We need the toothed wheel that drives the rubber track of a firefighting robot. The shaft turns at 100 rpm and the robot should do 1.2 m/s.

**Track:** 60 mm pitch. The band is 12 mm thick, with its pull cords 8.5 mm out from the inner face. Each link has a window 30 mm long and 24 mm across.

**Hub:** 60 mm spigot, 15 mm long, behind it a 118 mm flange with four M8 threads on a 48 mm radius. A 114 mm cap goes on the outer face, under the same screws.

**Load:** 170 N m at peak, in both directions, with sand and grit between tooth and rubber. It should be replaceable without touching the shaft. Weight matters a little, since it sits at the far rear.

Quantity: 200 a year.

At 100 rpm, 1.2 m/s is 720 mm a turn, so twelve teeth at 60 mm. The cords must run on 720/2π = 114.6 mm, and the band's inner face lies 8.5 mm further in. That gives a root radius of 106 mm.

The teeth reach 117 mm, 11 mm into the 12 mm band, so they don't stand out of it. At the root they are about 25 mm wide in a 30 mm window, and they taper so that they enter and leave freely. The plate is 15 mm thick, which leaves 4.5 mm each side in the window and matches the spigot.

Peak tooth force is only 170/0.1146 = 1.5 kN. Wear decides the material: C45, laser cut, drilled, then quenched and tempered to 42 HRC.

The bore is 60.3 mm, with four 9 mm holes. Eight 25 mm holes on an 80 mm radius save 0.46 kg and clear both flange and cap.

CAD program (build123d, mm):

```python
"""Sprocket."""

from math import cos, radians, sin
from build123d import *

CLEAR = {3: 3.4, 4: 4.5, 5: 5.5, 6: 6.6, 8: 9, 10: 11, 12: 13.5}
SPROCKET_TEETH, SPROCKET_R, SPROCKET_TIP_R, SPROCKET_T = 12, 106, 117, 15
SPROCKET_HOLE_D = 25
SPROCKET_HOLE_R = 80
SPROCKET_BOLT_R = 48
SPROCKET_PILOT = 60


def polar(r, angle, about=(0, 0)):
    return about[0] + r * cos(radians(angle)), about[1] + r * sin(radians(angle))


def circle_of(r, count, start=0, about=(0, 0)):
    return [polar(r, start + 360 * k / count, about) for k in range(count)]


def level(z, up=1):
    """A plane at height z that looks up or down."""
    return Plane((0, 0, z), (1, 0, 0), (0, 0, up))


def outline(*corners):
    """A polygon in XY; a corner (x, y, r) is rounded."""
    with BuildSketch(mode=Mode.PRIVATE) as sketch:
        points = [c[:2] for c in corners]
        turning = sum(a[0] * b[1] - b[0] * a[1] for a, b in zip(points, points[1:] + points[:1]))
        Polygon(*(points if turning > 0 else points[::-1]), align=None)
        for x, y, r in (c for c in corners if len(c) == 3):
            fillet(sketch.vertices().sort_by_distance((x, y, 0))[0], r)
    return sketch.face()


def rod(d, z0, z1, at=(0, 0), plane=Plane.XY, mode=Mode.ADD):
    with Locations(plane.location * Pos(*at, (z0 + z1) / 2)):
        Cylinder(d / 2, abs(z1 - z0), mode=mode)


def drill(plane, points, d, depth):
    with Locations(*[plane.location * Pos(*p, -depth / 2) for p in points]):
        Cylinder(d / 2, depth, mode=Mode.SUBTRACT)


SPROCKET_BOLTS = circle_of(SPROCKET_BOLT_R, 4, -15)

with BuildPart() as sprocket:
    rod(2 * SPROCKET_R, 0, SPROCKET_T)
    tooth = outline((SPROCKET_R - 3, -14.5), (SPROCKET_TIP_R, -6, 4), (SPROCKET_TIP_R, 6, 4), (SPROCKET_R - 3, 14.5))
    extrude([Rot(Z=360 * k / SPROCKET_TEETH) * tooth for k in range(SPROCKET_TEETH)], SPROCKET_T)
    drill(level(SPROCKET_T), circle_of(SPROCKET_HOLE_R, 8, -15), SPROCKET_HOLE_D, SPROCKET_T)
    drill(level(SPROCKET_T), SPROCKET_BOLTS, CLEAR[8], SPROCKET_T)
    drill(level(SPROCKET_T), [(0, 0)], SPROCKET_PILOT + 0.3, SPROCKET_T)

result = sprocket.part
```
